The black plastic front of an office battery cabinet has an upright groove near each side. Each groove needs a bright, metal-looking line that is pushed in by hand from the front and stays put without tools or glue.

- Groove: 4.1 mm wide, 2 mm deep, open at both ends. Its floor is 311.5 mm long, and the strip should end level with it.
- Slots through the groove's floor: 7 mm long, centred 45 and 135 mm above and below the middle. Across the groove each runs from 1.5 mm on one side of its centre line to 0.7 mm on the other.
- Beside each slot, on the 0.7 mm side, a rib ends 10 mm behind the groove's floor. Its back edge, 0.9 mm from the centre line, can serve as a catch.
- Load: wiping and handling only.
- Indoors, 0 to 40 °C.
- 6,000 a year, two per cabinet.

A bright line that clicks into a groove suits moulded ABS, which takes nickel-chrome plating well. At 6,000 a year a mould is worth its cost.

The strip is 3.8 mm wide, which leaves 0.15 mm a side in the groove before plating. It is 2.4 mm thick, so it stands 0.4 mm proud. Its front edges are rounded to 1.4 mm, because plating builds up on sharp ones.

Four hooks, 6 mm wide and 1.2 mm thick at the root, pass through the slots. Their barbs catch 10.2 mm behind the strip's back, 0.2 mm beyond the ribs' ends. To pass the slot a barb must spring aside 0.7 mm, a strain of about 1.5 x 1.2 x 0.7 / 10.2² = 1.2%. Whether the plating on the hooks cracks at that strain is to be tested.

All the barbs point the same way, so one slide in the mould frees them. The strip turned end for end fits the opposite groove.

The part in FreeCAD (millimetres):

```python
"""Trim strip. The origin is the middle of its back."""

from math import radians, tan

import FreeCAD as App
import Part
from FreeCAD import Vector

HEIGHT = 336
BEZEL_D = 35
FOOT_H = 21
DRAFT = 1
SKIRT_DRAFT = 3
BAR_D = 10
TRIM_W = 3.8
TRIM_T = 2.4
GROOVE_D = 2
TRIM_HOOKS, TRIM_HOOK_PITCH = 4, 90
HOOK_W, HOOK_T, HOOK_BARB, HOOK_LEAD, HOOK_PLAY = 6, 1.2, 0.8, 2.5, 0.2


def grid(columns, rows, pitch_u, pitch_v, u=0, v=0):
    return [(u + (i - (columns - 1) / 2) * pitch_u, v + (j - (rows - 1) / 2) * pitch_v) for i in range(columns) for j in range(rows)]


def hook_outline(face, root):
    """A snap hook that hangs from z = root; its barb stands out beyond face."""
    catch = root - BAR_D - HOOK_PLAY
    tip = catch - HOOK_LEAD
    back = face - HOOK_T + (root - tip) * tan(radians(DRAFT))
    return [(face - HOOK_T, root), (back, tip), (face - 0.2, tip), (face + HOOK_BARB, catch - 0.5), (face + HOOK_BARB, catch), (face, catch), (face, root)]


length = HEIGHT - FOOT_H - 2 * (BEZEL_D - GROOVE_D) * tan(radians(SKIRT_DRAFT))
strip = Part.makeBox(TRIM_W, length, TRIM_T, Vector(-TRIM_W / 2, -length / 2, 0))
strip = strip.makeFillet(1.4, [e for e in strip.Edges if e.CenterOfMass.z > TRIM_T - 0.01])

hooks = []
for _, y in grid(1, TRIM_HOOKS, 0, TRIM_HOOK_PITCH):
    points = [Vector(x, y - HOOK_W / 2, z) for x, z in hook_outline(HOOK_T / 2, 0)]
    profile = Part.Face(Part.makePolygon(points + points[:1]))
    hooks.append(profile.extrude(Vector(0, HOOK_W, 0)))

result = strip.multiFuse(hooks).removeSplitter()
Part.show(result)
```
